Pins for wheel arms, shocks and rollers stick out from the side of a tracked vehicle's hull. Each needs a strong threaded seat in the thin wall.

- Datum: the wall's outer face. The steel wall is 3.04 mm thick. Behind it a steel stiffener has its inner face 15.0 mm in from the datum. Both have an 18.2 mm hole on the pin's axis.
- The pin has an M12 stud 16 mm long and a 21 mm collar, which must seat square, 8 mm outside the datum. The track's edge passes just there.
- Worst load at the seat: 145 N m of bending with 890 N across the pin.
- The hull wades; some seats lie under water. No water may enter along the thread.
- Needed: 4,800 a year.

The 3.04 mm wall has room for less than two turns of an M12 thread, so the boss passes through wall and stiffener and is welded to both. They hold it as a couple, about 13 mm apart.

It is turned from S355, which is strong and welds well. A 26 mm collar stands 8 mm outside the wall and gives the pin's 21 mm collar a full seat. The 18 mm spigot fits the 18.2 mm holes and ends 17 mm in, 2 mm past the stiffener, which leaves an edge to weld round.

The M12 thread is 17 mm deep for the 16 mm stud. The drilled hole stops short of the inner end and leaves about 1.9 mm of solid steel, so the hull stays tight whatever happens to the thread. Drilling and tapping follow the welding, whose heat would otherwise distort the thread. That heat also tilts the collar's outer face, so the boss is turned 0.5 mm too long there and is faced back to 8 mm in the same setting as the drilling. Only then does the pin's collar seat square to its thread.

The model, in OpenSCAD:

```openscad
// Boss. Welded into the wall and tapped blind, so that the hull stays tight.

$fn = 96;

pitch = 1.75;
lead_in = 0.5;

m = 12;
d = 26;
h = 8;
spigot = 18;
inside = 17;
tap = 17;
drill = 20;

r = d / 2;
spigot_r = spigot / 2;

// Half section of a blind tapped hole from the face at z, from its mouth to the axis.
function tapped_end(m, z, tap, drill) =
    let (core = floor(10 * (m - pitch)) / 10 / 2)
    [
        [m / 2, z],
        [m / 2, z - tap],
        [core, z - tap],
        [core, z - drill],
        [0, z - drill - 0.6 * core]
    ];

rotate_extrude()
    polygon(concat(
        [
            [0, -inside],
            [spigot_r - 1, -inside],
            [spigot_r, 1 - inside],
            [spigot_r, 0],
            [r, 0],
            [r, h - lead_in],
            [r - lead_in, h]
        ],
        tapped_end(m, h, tap, drill)
    ));
```
